- Base of a robotic hand. Datum: wrist corner, little-finger side, on the back; x to the thumb, y to the fingertips, z up.
- Finger hinges at z 11: (62.9, 89.2) splayed 9.3° thumbward; (43.2, 96.6) straight; (22.5, 96.5) and (0.3, 85.3) splayed 4° and 10° outward.
- Each finger: fork slot 5.3 wide, M3 screw; stops 2 mm (straight) and 6 mm (90°) behind the hinge; spring leg 0.65 × 8.5, thumb side.
- Servo collar at (31.4, 53.4, 11), axis leaning 20° thumbward; case 23 × 12.2 × 23.8, reaching 6.1 thumbward, ears 32.3.
- Servo lead: three 1.1 mm wires, out of the case's thumb side 24.8 fingerward of the collar; its plug, 14 × 7.9 × 2.6, must pass out at the thumb edge, and the lead on under the wrist bar.
- Thumb arms, radius 5, width 5.2, centred 2.95, 20.4 and 31.3 wristward of the collar; the last two on a removable 4 × 35 pin.
- Thumb plate on these arms: flat, it lies from 18.5 thumbward of the swing axis to x 71.2, y 10.3 to 48.9, z 2 to 17; it swings up 90°.
- Five 0.7 mm lines, 30 N each, leave at the wrist, where M3 screws hold a forearm.
- Fingertip load: 3 N sideways, 94 mm out.
- Indoors, tray 20 mm deep; 20 a year.

The servo sets the thickness. On its side it needs 12.2 mm, and a floor of 4.8 mm makes 17, inside the tray. The lines must pass beneath it, so they run in that floor in 2 mm tunnels, with 1.5 mm below and 1.3 mm above.

I print it in PLA on its back. The pocket and arm slots then open upward, and servo and thumb drop in from above. The slots are 5.9 mm wide for 5.2 mm arms.

Each finger gets a tongue 4.8 mm wide, which leaves 0.25 mm a side in its fork. The side load bends it to 3 × 94/21 = 13 MPa, in the plane of the layers. A block behind the tongue stops the straight finger, and the end face stops it at 90 degrees.

The pin's hole is drilled from the wrist to 4.05 mm, across both slots, so the pin is held on each side of both arms. An M6 set screw in a melted-in insert keeps it there and lets it out again. Three M3 inserts take the forearm.

The part in FreeCAD (millimetres):

```python
"""Palm."""

import math
import FreeCAD as App
import Part
from FreeCAD import Vector

THICK = 17  # palm and digits alike
AXIS_Z = 11  # every hinge lies so far above the back
FACE = THICK - AXIS_Z  # palm-side flat above the hinge
SET_BACK = FACE  # end face behind the next hinge: the next flat lands on it at full bend
HEEL = 2
TONGUE_W, TONGUE_R = 4.8, 3.7
TONGUE_BACK, NOSE_ANGLE = 5.5, 45  # the tongue is deeper behind its eye, against side knocks
LEAD_IN = 0.3
SCREW_D = 3
EYE_D = 3.1  # the tongue runs free on the screw
MOUTH_D = 3.4  # countersinks of the hinge holes
SPRING_OD = 8.4
SPRING_LEG = 8.5
PRELOAD, KNUCKLE_PRELOAD = 45, 54
LEG_SEAT, LEG_SEAT_L = 1.4, SPRING_LEG + 0.3
LINE_D = 0.7
FLEXOR_D, FLEXOR_Z = 1.6, 4  # square channel under the flat
BELL_R, BELL_Y = 2.5, 7.9  # its roof ends in rounds, so far from the hinge; at full bend the line wraps each by 45 degrees
FLEXOR_FLOOR, FLEXOR_ROOF = FLEXOR_Z - FLEXOR_D / 2, FLEXOR_Z + FLEXOR_D / 2
FINGERS = {
    "index": ((62.9, 89.2), -9.3),
    "middle": ((43.2, 96.6), 0),
    "ring": ((22.5, 96.5), 4),
    "little": ((0.3, 85.3), 10),
}
X_AXIS, Z_AXIS = Vector(1, 0, 0), Vector(0, 0, 1)
YZ = App.Placement(Vector(), App.Rotation(Vector(1, 1, 1), 120))  # x along y, y along z
KNUCKLE = {name: App.Placement(Vector(*place, AXIS_Z), App.Rotation(Z_AXIS, turn)) for name, (place, turn) in FINGERS.items()}
SWING_LEAN = 20
SWING = App.Placement(Vector(31.4, 53.4, AXIS_Z), App.Rotation(Z_AXIS, -SWING_LEAN))  # on the servo's collar: u across the swing axis toward the thumb, v along it toward the fingers
ARM_V = (-2.95, -20.4, -31.3)  # middles of the three arms
ARM_R = 5
ARM_SLOT_W = 5.9
SLOT_ENDS, BLOCK_U = (-6, -7.1, -7.1), 7.2
PIN_D, PIN_L, PIN_END = 4, 35, 0.4  # ISO 2338 dowel pin, right through the third and the middle arm, and held in the palm on both sides of each
PIN_TIP_V = -12
PIN_HOLE_D = 4.05
DRILL_POINT = 0.3  # of the diameter
PIN_HOLE_V = PIN_TIP_V - DRILL_POINT * (PIN_HOLE_D - PIN_D + 2 * PIN_END)
GRUB_D, GRUB_L, GRUB_BORE_D = 6, 6, 7.6  # an ISO 4026 set screw keeps it in; that sits in an insert, whose thread lets the pin through with room to spare
GRUB_V = PIN_TIP_V - PIN_L - GRUB_L
SLIT_V = ARM_V[1]
WRAP_R = (PIN_D + LINE_D) / 2
SERVO_L = 23
SERVO_AX = 6.1
SERVO_DOWN, SERVO_UP, COLLAR_H = 17, 6.8, 5
SERVO_MID = SERVO_AX - SERVO_L / 2
EARS_L = 32.3
EAR_T = 2.5
EAR_PITCH = 27.8
COLLAR_D, GEAR_COVER_D, GEAR_COVER_H = 11.6, 5.6, 4.3
EAR_V = SERVO_UP + COLLAR_H
EAR_SCREW_U = SERVO_MID - EAR_PITCH / 2
EAR_SCREW_L, EAR_PILOT_D, EAR_BORE_D = 8, 1.6, 4.6  # screw through the far ear
EAR_MOUTH_D, EAR_MOUTH_V = 7, -34  # squares the bore's mouth in the slanting edge
WIRE_D, LEAD_UP = 1.1, 4
LEAD_V = EAR_V + SERVO_DOWN - LEAD_UP
PLUG_W = 7.9
PLUG_T = 2.6
WRIST_W, THUMB_EDGE, BAR_W = 70, 71.2, 7.7
CUTOUT_TOP, SCALLOP_X, SCALLOP_R = 53.3, 31, 6.5
CORNER_R, HORN_W, HORN_CORNER, HORN_R = 2.5, 0.9, 42, 8  # the horn is the point between servo and cut-out
TAPER_FROM, TAPER_R = 12, 40  # the little-finger edge flares from here
KNUCKLE_EDGES = {"index": (9.3, -8.6), "middle": (3, None), "ring": (None, -8.5), "little": (9.5, -7.4)}  # flats that stop the fingers, right and left ends
FLOOR, SLOT_FLOOR = 4.8, 5.6  # under the servo pocket, and under the slots of the two pinned arms
POCKET_PLAY, POCKET_R = 0.4, 0.7
POCKET_U = SERVO_AX + WIRE_D + POCKET_PLAY  # on this side the lead lies along the case while the servo goes in
RELIEF_V, RELIEF_U, RELIEF_RIM = (14.5, 26), 6, 1.2  # and under the rim it has room to turn into its tunnel
TUNNEL_Z, TUNNEL_D, TUNNEL_BEND_R = 2.5, 2, 5  # the lines run in the floor
RUN_Z = TUNNEL_Z - AXIS_Z
KNEE = {"index": 0.8, "middle": 0.5, "ring": 1, "little": 1.5}  # a line turns down just inside the knuckle
DIVE_RUN = {"index": 14, "middle": 7.5, "ring": 17, "little": 28}  # and reaches the floor as gently as servo and lead allow
TUNNEL_TURNS = {"index": (3.1, 2), "middle": (-6, -20), "ring": (-21, 5)}  # u, v: round the thumb cut-out, the thumb's tunnel and the servo pocket
THUMB_TURN_R = 3  # the thumb's line drops from the pin into the floor, and runs to the wrist
GATHER_Y, GATHER_H, GATHER_RIM = (3.5, 13), 4.6, 1.6  # recess in the back where the lines meet
GATHER_X = {"little": 6.2, "ring": 9.6, "middle": 13, "thumb": 16.7, "index": 20.2}
OUTLET_X, OUTLET_W, OUTLET_H = 12, 9, 2.6
EXIT_R = 0.5  # rounds the mouths that the lines rub on
MOUNT_X, MOUNT_Z = (4.5, 25, 65), THICK / 2  # three M3 inserts in the wrist face take the forearm, and with it the lines' pull
INSERT_L, INSERT_WALL, INSERT_SPARE = 5, 0.5, 1.2  # heat-set inserts; their holes are deeper, for the melt
LEAD_TUNNEL = SWING * App.Placement(Vector(SERVO_AX, LEAD_V, 0), App.Rotation(Z_AXIS, -5))  # wide enough for the plug
LEAD_TUNNEL_W, LEAD_TUNNEL_H = PLUG_T + 0.8, PLUG_W + 0.7
LEAD_NOTCH = App.Placement(Vector(54.5, BAR_W / 2, 0), App.Rotation(Z_AXIS, -30))  # under the wrist bar


def at(frame, x=0, y=0, z=0):
    return frame.multVec(Vector(x, y, z))


def flat(point):
    return Vector(point.x, point.y, 0)


def middle(edge):
    return edge.valueAt((edge.FirstParameter + edge.LastParameter) / 2)


def placed(shape, frame):
    return shape.transformed(frame.toMatrix())


def polygon(*points):
    return Part.Face(Part.makePolygon([Vector(*point) for point in (*points, points[0])]))


def prism(outline, frame, low, high):
    """An outline drawn in x and y, extruded from low to high along the frame's z."""
    return placed(outline.translated(Vector(0, 0, low)).extrude(Vector(0, 0, high - low)), frame)


def rounded(points, radii):
    """Edges of a polyline, with a radius for each corner between its ends."""
    edges, start = [], points[0]
    for before, corner, after, radius in zip(points, points[1:], points[2:], radii):
        back, ahead = (before - corner).normalize(), (after - corner).normalize()
        half = back.getAngle(ahead) / 2
        reach = radius / math.tan(half)
        end = corner + back * reach
        edges.append(Part.LineSegment(start, end).toShape())
        start = corner + ahead * reach
        if radius:
            crown = corner + (back + ahead).normalize() * (radius / math.sin(half) - radius)
            edges.append(Part.Arc(end, crown, start).toShape())
    edges.append(Part.LineSegment(start, points[-1]).toShape())
    return edges


def countersunk_hole(radius, mouth_radius, depth):
    """Down from the origin, with a 90 degree countersink."""
    hole = Part.makeCylinder(radius, depth, Vector(0, 0, -depth))
    return hole.fuse(Part.makeCone(0, mouth_radius, mouth_radius, Vector(0, 0, -mouth_radius)))


def lug():
    """A tongue about its hinge, with the block behind it that stops the next segment when straight."""
    root = -SET_BACK - 1
    nose = math.radians(NOSE_ANGLE)
    # round the hinge in front, and from there on a tangent to the deeper back
    touch = Vector(TONGUE_R * math.cos(nose), -TONGUE_R * math.sin(nose), 0)
    heel_y = (TONGUE_R - TONGUE_BACK * math.sin(nose)) / math.cos(nose)
    top = Vector(0, TONGUE_R, 0)
    edges = rounded([top, Vector(root, TONGUE_R, 0), Vector(root, -AXIS_Z, 0), Vector(-HEEL, -AXIS_Z, 0),
                     Vector(-HEEL, -TONGUE_BACK, 0), Vector(heel_y, -TONGUE_BACK, 0), touch], [0, 0, 0, 0, HEEL])
    edges.append(Part.Arc(touch, Vector(TONGUE_R, 0, 0), top).toShape())
    part = prism(Part.Face(Part.Wire(edges)), YZ, -TONGUE_W / 2, TONGUE_W / 2)
    rims = [e for e in part.Edges
            if abs(middle(e).x) > 1 and middle(e).y > root + 0.1 and middle(e).z > -TONGUE_BACK - 0.1]
    part = part.makeChamfer(LEAD_IN, rims)
    part = part.cut(Part.makeCylinder(EYE_D / 2, TONGUE_W, Vector(-TONGUE_W / 2, 0, 0), X_AXIS))
    for side in (-1, 1):
        part = part.cut(Part.makeCone(MOUTH_D / 2, 0, MOUTH_D / 2, Vector(side * TONGUE_W / 2, 0, 0), Vector(-side, 0, 0)))
    return part


def root_mouth():
    """The room of the line's channel where it leaves the palm: up to the flat, less a roof with a round end; it runs out inside the tunnel."""
    inner, outside, top = -BELL_Y - LEAD_IN, 1 - SET_BACK, FLEXOR_ROOF + BELL_R
    roof, end = Vector(-BELL_Y, FLEXOR_ROOF, 0), Vector(BELL_R - BELL_Y, top, 0)
    edges = rounded([roof, Vector(inner, FLEXOR_ROOF, 0), Vector(inner, FLEXOR_FLOOR + 0.1, 0),
                     Vector(outside, FLEXOR_Z, 0), Vector(outside, top, 0), end], [0, 0, 0, 0])
    diagonal = BELL_R * math.sqrt(0.5)
    edges.append(Part.Arc(end, Vector(diagonal - BELL_Y, top - diagonal, 0), roof).toShape())
    return prism(Part.Face(Part.Wire(edges)), YZ, -FLEXOR_D / 2, FLEXOR_D / 2)


def leg_seat(preload):
    """The room of a spring's inner leg, in the end face beside the tongue. The leg's tip presses on its floor; the mouth is flared as a lead-in."""
    floor, outside, throat = -SPRING_OD / 2, 1 - SET_BACK, -SET_BACK - 0.8
    outline = polygon((outside, floor - LEG_SEAT), (outside, floor + 2 * LEG_SEAT), (throat, floor + LEG_SEAT),
                      (-LEG_SEAT_L, floor + LEG_SEAT), (-LEG_SEAT_L, floor), (throat, floor))
    turn = App.Placement(Vector(), App.Rotation(Z_AXIS, PRELOAD - preload))
    return prism(outline, YZ * turn, TONGUE_W / 2, TONGUE_W / 2 + LEG_SEAT)


def tunnel(points, radius=TUNNEL_BEND_R):
    path = Part.Wire(rounded(points, [radius] * (len(points) - 2)))
    section = Part.Wire(Part.Circle(points[0], points[1] - points[0], TUNNEL_D / 2).toShape())
    return path.makePipeShell([section], True, False)


def past(a, b, distance):
    """The point so far from a toward b."""
    return a + (b - a).normalize() * distance


def floor_corners(finger):
    """Where a finger's tunnel turns at floor level: under the knuckle, at the foot of its dive, and on to the recess at the wrist."""
    knee = at(KNUCKLE[finger], 0, -SET_BACK - KNEE[finger], RUN_Z)
    turns = [at(SWING, *TUNNEL_TURNS[finger], RUN_Z)] if finger in TUNNEL_TURNS else []
    ahead = [*turns, Vector(GATHER_X[finger], GATHER_Y[1], TUNNEL_Z)]
    return [knee, past(knee, ahead[0], DIVE_RUN[finger]), *ahead]


def finger_way(finger):
    """From the lug's top, down into the floor, and under the servo to the wrist."""
    *corners, before, end = floor_corners(finger)
    over_eye = at(KNUCKLE[finger], 0, 0, TONGUE_R + TUNNEL_D / 2 + 0.2)
    knee = at(KNUCKLE[finger], 0, -SET_BACK - KNEE[finger], FLEXOR_Z)
    return [over_eye, knee, *corners[1:], before, past(end, before, -1)]


def thumb_way():
    """Down from the middle arm's slit, and straight to the recess at the wrist; the line lies on the bend's inner side."""
    v = SLIT_V + (TUNNEL_D - LINE_D) / 2
    turn = at(SWING, -WRAP_R, v, RUN_Z)
    return [at(SWING, -WRAP_R, v, 1 - ARM_R), turn, past(Vector(GATHER_X["thumb"], GATHER_Y[1], TUNNEL_Z), turn, -1)]


def along_axis(u, v, z=0):
    """A place on a line parallel to the swing axis, whose z points to the wrist."""
    return App.Placement(Vector(u, v, z), App.Rotation(X_AXIS, 90))


def palm_outline():
    def knuckle(finger, end):
        return flat(at(KNUCKLE[finger], KNUCKLE_EDGES[finger][end], -SET_BACK))

    crest = at(KNUCKLE["middle"], 0, -SET_BACK).y  # the ring finger's flat runs up into the middle finger's
    ring = at(KNUCKLE["ring"], 0, -SET_BACK)
    crest_x = ring.x + (crest - ring.y) / math.tan(math.radians(FINGERS["ring"][1]))
    scallop_start = Vector(SCALLOP_X, BAR_W, 0)
    scallop_end = flat(at(SWING, BLOCK_U, ARM_V[2] - ARM_SLOT_W / 2))
    corners = [  # each with its radius, anticlockwise from the thumb cut-out
        (scallop_end, 0), (flat(at(SWING, BLOCK_U)), 0), (flat(at(SWING, POCKET_U + HORN_W)), 0),
        (Vector(HORN_CORNER, CUTOUT_TOP, 0), HORN_R), (Vector(THUMB_EDGE, CUTOUT_TOP, 0), CORNER_R),
        (knuckle("index", 0), CORNER_R), (knuckle("index", 1), HORN_R),
        (knuckle("middle", 0), HORN_R), (Vector(crest_x, crest, 0), TAPER_R), (knuckle("ring", 1), CORNER_R),
        (knuckle("little", 0), CORNER_R), (knuckle("little", 1), CORNER_R), (Vector(0, TAPER_FROM, 0), TAPER_R),
        (Vector(0, 0, 0), POCKET_R), (Vector(WRIST_W, 0, 0), POCKET_R), (Vector(WRIST_W, BAR_W, 0), CORNER_R),
        (scallop_start, 0)]
    edges = rounded([point for point, _ in corners], [r for _, r in corners[1:-1]])
    chord = scallop_end - scallop_start
    sagitta = SCALLOP_R - math.sqrt(SCALLOP_R**2 - (chord.Length / 2)**2)
    crown = (scallop_start + scallop_end) * 0.5 + Vector(-chord.y, chord.x, 0).normalize() * sagitta
    edges.append(Part.Arc(scallop_start, crown, scallop_end).toShape())
    return Part.Face(Part.Wire(edges))


def pocket_outline():
    """In u and v: the servo's pocket with its ear notches, which opens into the first arm's slot."""
    left, right = SERVO_AX - SERVO_L - POCKET_PLAY, POCKET_U
    ear_left, ear_right = SERVO_MID - EARS_L / 2 - POCKET_PLAY, SERVO_MID + EARS_L / 2 + BLOCK_U - SERVO_AX
    ear_top, foot = EAR_V - EAR_T - POCKET_PLAY / 2, EAR_V + SERVO_DOWN + POCKET_PLAY
    shoulder, cover = COLLAR_H - POCKET_PLAY, COLLAR_H - GEAR_COVER_H - POCKET_PLAY
    cover_left, slot = -(COLLAR_D + GEAR_COVER_D) / 2 - POCKET_PLAY, ARM_V[0] - ARM_SLOT_W / 2
    corners = [(right, slot), (right, ear_top), (ear_right, ear_top), (ear_right, EAR_V + POCKET_PLAY), (right, EAR_V + POCKET_PLAY),
               (right, foot), (left, foot), (left, EAR_V), (ear_left, EAR_V), (ear_left, ear_top), (left, ear_top), (left, shoulder),
               (cover_left, shoulder), (cover_left, cover), (SLOT_ENDS[0], cover), (SLOT_ENDS[0], slot), (right, slot)]
    points = [Vector(u, v, 0) for u, v in corners]
    return Part.Face(Part.Wire(rounded(points, [POCKET_R] * (len(points) - 2))))


def slots_outline():
    slots = []
    for v, end in zip(ARM_V[1:], SLOT_ENDS[1:]):
        low, high, outside = v - ARM_SLOT_W / 2, v + ARM_SLOT_W / 2, BLOCK_U + 2
        points = [Vector(outside, low, 0), Vector(outside, high, 0), Vector(end, high, 0), Vector(end, low, 0), Vector(outside, low, 0)]
        slots.append(Part.Face(Part.Wire(rounded(points, [0, POCKET_R, POCKET_R]))))
    return Part.Compound(slots)


palm = palm_outline().extrude(Vector(0, 0, THICK))
for outline, floor in ((pocket_outline(), FLOOR), (slots_outline(), SLOT_FLOOR)):
    palm = palm.cut(prism(outline, SWING, floor - AXIS_Z, floor - AXIS_Z + THICK))
    rim = placed(outline.translated(Vector(0, 0, FACE)), SWING)
    rim_edges = [e for e in palm.Edges
                 if abs(middle(e).z - THICK) < 1e-5 and rim.distToShape(Part.Vertex(middle(e)))[0] < 0.01]
    palm = palm.makeChamfer(LEAD_IN, rim_edges)

tongue = lug()
for knuckle in KNUCKLE.values():
    palm = palm.fuse(placed(tongue, knuckle))
for room in (root_mouth(), leg_seat(KNUCKLE_PRELOAD)):
    for knuckle in KNUCKLE.values():
        palm = palm.cut(placed(room, knuckle))
palm = palm.removeSplitter()

for finger in FINGERS:
    palm = palm.cut(tunnel(finger_way(finger)))
palm = palm.cut(tunnel(thumb_way(), THUMB_TURN_R))

# recess where the lines meet
recess = polygon((OUTLET_X - OUTLET_W / 2 - 1, GATHER_Y[0]), (OUTLET_X + OUTLET_W / 2 + 1, GATHER_Y[0]),
                 (GATHER_X["index"] + GATHER_RIM, GATHER_Y[1]), (GATHER_X["little"] - GATHER_RIM, GATHER_Y[1]))
palm = palm.cut(recess.extrude(Vector(0, 0, GATHER_H)))

# their outlet in the wrist face
r = OUTLET_H / 2
left, right = OUTLET_X - OUTLET_W / 2 + r, OUTLET_X + OUTLET_W / 2 - r
low, high = TUNNEL_Z - r, TUNNEL_Z + r
outlet = Part.Wire([
    Part.LineSegment(Vector(left, 0, low), Vector(right, 0, low)).toShape(),
    Part.Arc(Vector(right, 0, low), Vector(right + r, 0, TUNNEL_Z), Vector(right, 0, high)).toShape(),
    Part.LineSegment(Vector(right, 0, high), Vector(left, 0, high)).toShape(),
    Part.Arc(Vector(left, 0, high), Vector(left - r, 0, TUNNEL_Z), Vector(left, 0, low)).toShape()])
palm = palm.cut(Part.Face(outlet).extrude(Vector(0, GATHER_Y[0], 0)))

walls = [face for face in palm.Faces
         if isinstance(face.Surface, Part.Plane) and abs(face.Surface.Axis.y) > 1 - 1e-9
         and face.CenterOfMass.y < GATHER_Y[1] + 1]
mouths = [wire for face in walls for wire in face.Wires if not wire.isSame(face.OuterWire)]
palm = palm.makeFillet(EXIT_R, [edge for mouth in mouths for edge in mouth.Edges])

# the servo's lead and plug go out to the thumb edge
lead = Part.makeBox(WRIST_W / 2, LEAD_TUNNEL_W, LEAD_TUNNEL_H, Vector(0, -LEAD_TUNNEL_W / 2, -LEAD_TUNNEL_H / 2))
lead = lead.makeFillet(0.5, [e for e in lead.Edges if e.Length > WRIST_W / 2 - 0.1])
palm = palm.cut(placed(lead, LEAD_TUNNEL))

# relief for the lead, with a roof at 45 degrees
top, low = FACE - RELIEF_RIM, 0.5 - LEAD_TUNNEL_H / 2
relief = polygon((-1, top + 1), (-1, low), (RELIEF_U, low), (RELIEF_U, top - RELIEF_U))
palm = palm.cut(prism(relief, SWING * along_axis(POCKET_U, RELIEF_V[1]), 0, RELIEF_V[1] - RELIEF_V[0]))

# the wrist's inserts
mount_hole = countersunk_hole(SCREW_D / 2 + INSERT_WALL, SCREW_D / 2 + INSERT_WALL + LEAD_IN, INSERT_L + INSERT_SPARE)
for x in MOUNT_X:
    palm = palm.cut(placed(mount_hole, along_axis(x, 0, MOUNT_Z)))

notch = Part.makeBox(4 * WIRE_D, 2 * BAR_W, 2 * (WIRE_D + 0.5), Vector(-2 * WIRE_D, -BAR_W, -WIRE_D - 0.5))
palm = palm.cut(placed(notch, LEAD_NOTCH))

# swing pin: way in from the wrist, seat of the set screw's insert, and its hole across both slots
grub_end = GRUB_V + GRUB_L + INSERT_SPARE
point_l = DRILL_POINT * PIN_HOLE_D
grub_frame = SWING * along_axis(0, GRUB_V)
palm = palm.cut(placed(Part.makeCylinder(GRUB_BORE_D / 2, PIN_L), grub_frame))
palm = palm.cut(placed(countersunk_hole(GRUB_D / 2 + INSERT_WALL, GRUB_BORE_D / 2 - 0.05, GRUB_L + INSERT_SPARE), grub_frame))
palm = palm.cut(placed(countersunk_hole(PIN_HOLE_D / 2, PIN_HOLE_D / 2 + LEAD_IN, PIN_HOLE_V - grub_end), SWING * along_axis(0, grub_end)))
palm = palm.cut(placed(Part.makeCone(0, PIN_HOLE_D / 2, point_l, Vector(0, 0, -point_l)), SWING * along_axis(0, PIN_HOLE_V)))

# ear screw: way for the driver, and pilot
ear_frame = SWING * along_axis(EAR_SCREW_U, EAR_V - EAR_T)
pilot_l = EAR_SCREW_L + 1.5
palm = palm.cut(placed(Part.makeCylinder(EAR_BORE_D / 2, WRIST_W), ear_frame))
palm = palm.cut(placed(Part.makeCylinder(EAR_PILOT_D / 2, pilot_l, Vector(0, 0, -pilot_l)), ear_frame))
palm = palm.cut(placed(Part.makeCylinder(EAR_MOUTH_D / 2, WRIST_W), SWING * along_axis(EAR_SCREW_U, EAR_MOUTH_V)))

result = palm
Part.show(result)
```
